A laser welding head has a bay for a small circuit board, and this part seals the bay's flat lid against dust, fume and splashing water. The milled face round the bay is 92 mm wide and 150 mm high, the bay's opening in its centre measures 72 by 122 mm with 11 mm corner radii, and six M4 screws pass through at 41 mm to each side of the middle, at mid-height and 68 mm above and below it. The lid is a 2 mm sheet of the face's size that has no stop of its own, it is opened now and then for service, and 120 heads are built a year.

Both faces are flat and the lid is thin, so the seal must work at low pressure and cover the whole land. I cut it from soft 1 mm closed-cell EPDM sponge sheet, which can be used again after the lid has been off. Tightening the screws to a 0.8 mm gap, 0.3 of a turn after the lid touches, squeezes it by a fifth. The sponge needs about 0.04 MPa for that, or 46 N on the 14 by 82 mm strip between the two screws at each end; the lid bows a little there and leaves about half the squeeze midway. Solid rubber would need 0.7 MPa or more, some 800 N on the same strip, and would bow the lid off the seal.

The outline equals the lid's, 92 by 150 mm with 3 mm corners, and the window equals the bay's opening. That gives a frame 10 mm wide at the sides and 14 mm at the ends.

The six screws pass through 4.5 mm holes in the frame, which also hold it in place during fitting. At the sides 2.75 mm of rubber remain between each hole and the bay, so a leak along a screw still meets a closed band.

The model, in FreeCAD:

```python
"""Lid gasket."""

import FreeCAD as App
import Part
from FreeCAD import Vector

SHEET_CORNER = 3
CLEARANCE = {3: 3.4, 4: 4.5, 5: 5.5, 6: 6.6, 8: 9, 10: 11, 12: 13.5, 16: 18}


def rounded_plate(width, length, corner, thickness):
    """A plate centred on the origin, standing on z = 0, with rounded upright edges."""
    plate = Part.makeBox(width, length, thickness, Vector(-width / 2, -length / 2, 0))
    upright = [e for e in plate.Edges if e.BoundBox.ZLength > thickness / 2]
    return plate.makeFillet(corner, upright)


BODY_W = 110
BODY_Z = (-350, -200)
BODY_CORNER = 9
BAY_SIZE = (72, 122)
BAY_CORNER = 11
HEAD_LID_SIZE = (BODY_W - 2 * BODY_CORNER, BODY_Z[1] - BODY_Z[0])
HEAD_LID_POINTS = [(y, z) for y in (-41, 41) for z in (-68, 0, 68)]
LID_GASKET_T = 1

gasket = rounded_plate(*HEAD_LID_SIZE, SHEET_CORNER, LID_GASKET_T)
bay = rounded_plate(*BAY_SIZE, BAY_CORNER, LID_GASKET_T)
gasket = gasket.cut(bay)
for y, z in HEAD_LID_POINTS:
    gasket = gasket.cut(Part.makeCylinder(CLEARANCE[4] / 2, LID_GASKET_T, Vector(y, z, 0)))

result = gasket
Part.show(result)
```
